Four of these, 800 a year, level a 23 kg clean-room robot on its host's plate and hold it there. Each runs in an M10x1.25 thread through a 16 mm base plate and is locked on top by a 1.6 mm washer and a 6 mm nut; from a foot level with the base's underside it must raise the base by 3 mm. The host's M5 screw enters the foot from below and pulls with up to 4 kN, and a wall 11 mm from the axis leaves a spanner little swing.

The hold-down force should pass straight from the host's plate into the screw and not bend the base, so the foot is flat and tapped M5 for 10 mm of engagement. The weakest loaded section is the M10 core round that thread: about 37 mm², so 4 kN gives some 110 MPa, which 303 stands.

Base, washer, nut and 3 mm of lift take 26.6 mm, and a 2.5 mm thread relief follows under the head, so the shank is 30 mm long. With the wall so near, I use a round head of 13 mm, turned from above by a 6 mm hexagon socket. Foot, thread and tapped hole are turned in one chucking, which keeps the foot square to the thread. The socket is drilled deeper than the hexagon, to take the broach's chips.

The part in CadQuery (millimetres):

```python
"""Levelling screw. Its foot stands on the host's plate, and is tapped for the screw that holds the robot down."""

import math

import cadquery as cq

THREAD = {2.5: (0.45, 2.05, 2.9, 5.2, 4.5, 2), 3: (0.5, 2.5, 3.4, 6.2, 5.5, 2.5), 4: (0.7, 3.3, 4.5, 7.8, 7, 3),
          5: (0.8, 4.2, 5.5, 9.5, 8.5, 4), 6: (1, 5, 6.6, 11, 10, 5), 8: (1.25, 6.8, 9, 14, 13, 6), 10: (1.25, 8.8, 11, 17.5, 16, 8)}
DRILL_POINT = 0.3             # height of a 118 deg point, in diameters
EDGE = 0.4
LEVELLER_D = 10
LEVELLER_L = 30
LEVELLER_HEAD = (13, 8)
LEVELLER_RELIEF, LEVELLER_KEY, LEVELLER_SOCKET = (8.2, 2.5), (6, 4.5), (6.1, 5.5)
HOLD_DOWN = (5, 10)                 # the host's M5 screws go from below into the feet of the levelling screws, so that they bend nothing


def tapped(size, engaged):
    """A blind thread, up from z = 0, for a screw that goes so far in."""
    pitch, core = THREAD[size][:2]
    thread, hole = engaged + 1.6 * pitch, engaged + 3.6 * pitch
    return turned((0, 0), (size, 0), (size, thread), (core, thread), (core, hole), (0, hole + DRILL_POINT * core))


def turned(*profile):
    """Revolves a section of (diameter, height) about z."""
    points = [(d / 2, z) for d, z in profile]
    return cq.Workplane("XZ").polyline(points).close().revolve(360, (0, 0, 0), (0, 1, 0))


def hexagon(across, z0, z1):
    """A hexagonal prism with a corner on +x."""
    radius = across / 2 / math.cos(math.pi / 6)
    corners = [(radius * math.cos(i * math.pi / 3), radius * math.sin(i * math.pi / 3)) for i in range(6)]
    return cq.Workplane("XY", origin=(0, 0, z0)).polyline(corners).close().extrude(z1 - z0)


(head, height), (neck, relief), (pilot, depth) = LEVELLER_HEAD, LEVELLER_RELIEF, LEVELLER_SOCKET
top, lead = LEVELLER_L + height, 2 * EDGE

screw = turned((0, 0), (LEVELLER_D - 2 * lead, 0), (LEVELLER_D, lead), (LEVELLER_D, LEVELLER_L - relief), (neck, LEVELLER_L - relief), (neck, LEVELLER_L),
               (head - 2 * EDGE, LEVELLER_L), (head, LEVELLER_L + EDGE), (head, top - lead), (head - 2 * lead, top), (0, top))
screw = screw.cut(tapped(*HOLD_DOWN))
screw = screw.cut(turned((0, top), (pilot, top), (pilot, top - depth), (0, top - depth - DRILL_POINT * pilot)))
screw = screw.cut(hexagon(LEVELLER_KEY[0], top - LEVELLER_KEY[1], top))

result = screw
```
